A fitter crimps this part onto an underground cable's conductor, and it passes the current on to a copper terminal. Datum: the face that joins the copper.

- Copper terminal: a solid rod end, 15.9 mm across, joined permanently with no gap where water could start corrosion.
- Conductor: 1/0 AWG stranded aluminium, up to 9.5 mm across, bared for 54 mm.
- Crimp dies: for a 15.9 mm barrel.
- The crimped part slides up a 16 mm rubber bore.
- The cable's full insulation must start no more than 90.5 mm below a contact axis that lies 22 mm above the datum. Crimping lengthens the barrel by an estimated 4 to 5 mm.
- Current: 200 A continuous, 10 kA for ten cycles.
- It is packed with 1 ml of inhibitor grease.

Make 100,000 a year.

The conductor is aluminium, so the barrel is too, which leaves no copper in contact with the strands. Annealed 1350 conducts well and flows under the dies without cracking.

The dies fix the outside at 15.9 mm. A 10 mm bore takes the conductor with 0.5 mm to spare and leaves 119 mm² of wall, or 1.7 A/mm² at 200 A.

The bore is 45 mm deep in a 51 mm barrel. The closed end is 6 mm thick at the bore's edge and about 4 at the drill point. It keeps water out of the joint and gives a full-face friction weld to the copper.

The slug is welded solid. Then the flash is turned off and the bore drilled, so the bore is true to the finished outside. A 0.5 mm chamfer at the mouth leads the strands in.

The part in CadQuery (millimetres):

```python
"""Lug barrel. As it is before it is crimped. The origin is on the weld face."""

from math import radians, tan
import cadquery as cq

IN = 25.4
LUG_D = 5 / 8 * IN
BARREL_L = 51
BARREL_BORE, BARREL_DEPTH = 10, 45
EDGE, DRILL_POINT = 0.5, 140


def drill_tip(d):
    return d / 2 / tan(radians(DRILL_POINT / 2))


r, bore, floor = LUG_D / 2, BARREL_BORE / 2, BARREL_DEPTH - BARREL_L
barrel = (
    cq.Workplane("XY")
    .polyline([(0, 0), (0, floor + drill_tip(BARREL_BORE)), (bore, floor), (bore, -BARREL_L), (r, -BARREL_L), (r, 0)])
    .close()
    .revolve(360, (0, 0, 0), (0, 1, 0))
    .faces("<Y")
    .edges()
    .chamfer(EDGE)
)

result = barrel
```
